On a telescope's focuser, a knurled ring turns on a polished brass tube. One of these collars sits at each end of the ring and keeps it from moving lengthwise. The datum is the collar's face toward the ring.

- Tube: 24.9 mm outside, 23 mm bore. Another tube slides inside, so nothing may stand into the bore.
- Ring: 32 mm across; its flat end, from 28.6 to 31 mm in diameter, runs 0.2 mm from the datum.
- A felt washer, 30 x 25 x 1.5 mm, goes between them and should be squeezed by about 0.1 mm to give the ring a smooth drag.
- Thrust: 5 N in normal use, 150 N when someone forces the ring at the end of its travel.
- It must come off for service without marking the visible tube.
- Two per telescope, so 1,200 a year.

A plain clamp screw would scar the tube and could creep under 150 N. I use an M3 x 4 set screw with a cone point that seats in a small countersink in the tube, so the thrust is carried by shape.

That screw sets the diameter. With the collar 31 mm across, a 4 mm screw sits flush outside and its tip ends at a radius of 11.5 mm, level with the tube's bore. Above its cone, about 2.6 mm of thread holds it in the collar's wall.

The felt needs 1.5 − 0.1 − 0.2 = 1.2 mm of depth, so that is the recess, 30 mm across. It leaves a 0.5 mm metal rim, which catches the ring if the felt is crushed. The screw hole is 3.75 mm from the face, clear of the recess.

The body is 7.5 mm long, with a 27.5 mm bead beyond it that steps down to the tube. It is turned from C360 brass and bored 25 mm to slide on.

The model, in FreeCAD:

```python
"""Ring collar."""

import FreeCAD as App
import Part
from FreeCAD import Vector

RING_BORE = 25
KEEPER_D = 31
KEEPER_L = 7.5
KEEPER_EDGE = 0.8
KEEPER_BEAD = 27.5
KEEPER_BEAD_L = 2
SET_SCREW_D = 3
RING_FELT_D = 30
RING_FELT_SEAT = 1.2


keeper = Part.makeCylinder(KEEPER_D / 2, KEEPER_L)
top_edges = [e for e in keeper.Edges if e.BoundBox.ZMin > KEEPER_L / 2]
keeper = keeper.makeChamfer(KEEPER_EDGE, top_edges)

bead = Part.makeCylinder(KEEPER_BEAD / 2, KEEPER_BEAD_L, Vector(0, 0, KEEPER_L))
top_edges = [e for e in bead.Edges if e.BoundBox.ZMin > KEEPER_L + KEEPER_BEAD_L / 2]
bead = bead.makeFillet(KEEPER_EDGE, top_edges)

bore = Part.makeCylinder(RING_BORE / 2, KEEPER_L + KEEPER_BEAD_L + 2, Vector(0, 0, -1))
felt_seat = Part.makeCylinder(RING_FELT_D / 2, RING_FELT_SEAT)
collar = keeper.fuse(bead).cut(bore).cut(felt_seat)

# A radial hole from the axis outward.
cross_hole = Part.makeCylinder(
    SET_SCREW_D / 2, KEEPER_D, Vector(0, 0, KEEPER_L / 2), Vector(1, 0, 0)
)

result = collar.cut(cross_hole)
Part.show(result)
```
